Drives a flask shaker's crank from a small flat motor by a round belt. Heights are from the motor plate's top face.
- Shaft: 4 mm, ending at 16.6 mm, with a flat from 8.1 mm up.
- Motor screws: heads 2.4 mm high on a 22 mm circle round the shaft.
- Belt: 4 mm round rubber, centre line at 7.1 mm. The driven pulley's running radius is 110 mm, its axis 170 mm away.
- A cover is at 18.5 mm.
- The crank turns at up to 300 rpm and needs an estimated 270 N mm. The motor gives 95 N mm and is rated at 3,000 rpm.
- Runs for days at up to 80 °C; must come off for a new motor.
- 600 a year.

A running radius of 15 mm gives 110/15 = 7.33:1. The motor then turns at 2,200 rpm for 300 at the crank, and needs 270/7.33 = 37 N mm of its 95. The belt still wraps 112° of the small pulley.

The rim is 31 mm across and 7 mm thick, with a half-round groove that fits the belt. The groove is in the rim's middle, so the underside runs 3.6 mm above the plate and clears the screw heads by 1.2 mm.

Above it a 14 mm hub brings the height to 13 mm, level with the shaft's end and 1.9 mm under the cover. An M3 set screw goes in 10 mm up, where the shaft has its flat, and the 5 mm hub wall gives it 5 mm of thread. One screw lets the pulley come off.

It is turned from 6061 bar, with rim, groove and bore in one chucking so that the belt runs true.

The part in CadQuery (millimetres):

```python
"""Motor pulley. z = 0 is its underside, 3.6 mm above the motor plate's top face."""

import cadquery as cq

PINION_R = 15
BELT_D = 4
MOTOR_SHAFT = 4
PINION_RIM, PINION_H, PINION_HUB, SET_SCREW_Z = 7, 13, 14, 10

belt_groove = (
    cq.Workplane("XZ")
    .moveTo(PINION_R + 2, PINION_RIM / 2)
    .slot2D(4 + BELT_D, BELT_D)
    .revolve(360, (0, 0), (0, 1))
)

set_screw = (
    cq.Workplane("YZ", origin=(0, 0, SET_SCREW_Z))
    .circle(1.5)
    .extrude(PINION_HUB)
)

pulley = (
    cq.Workplane("XY")
    .circle(PINION_R + 0.5)
    .extrude(PINION_RIM)
    .faces(">Z")
    .workplane()
    .circle(PINION_HUB / 2)
    .extrude(PINION_H - PINION_RIM)
    .cut(belt_groove)
    .faces(">Z")
    .workplane()
    .hole(MOTOR_SHAFT)
    .cut(set_screw)
)

result = pulley
```
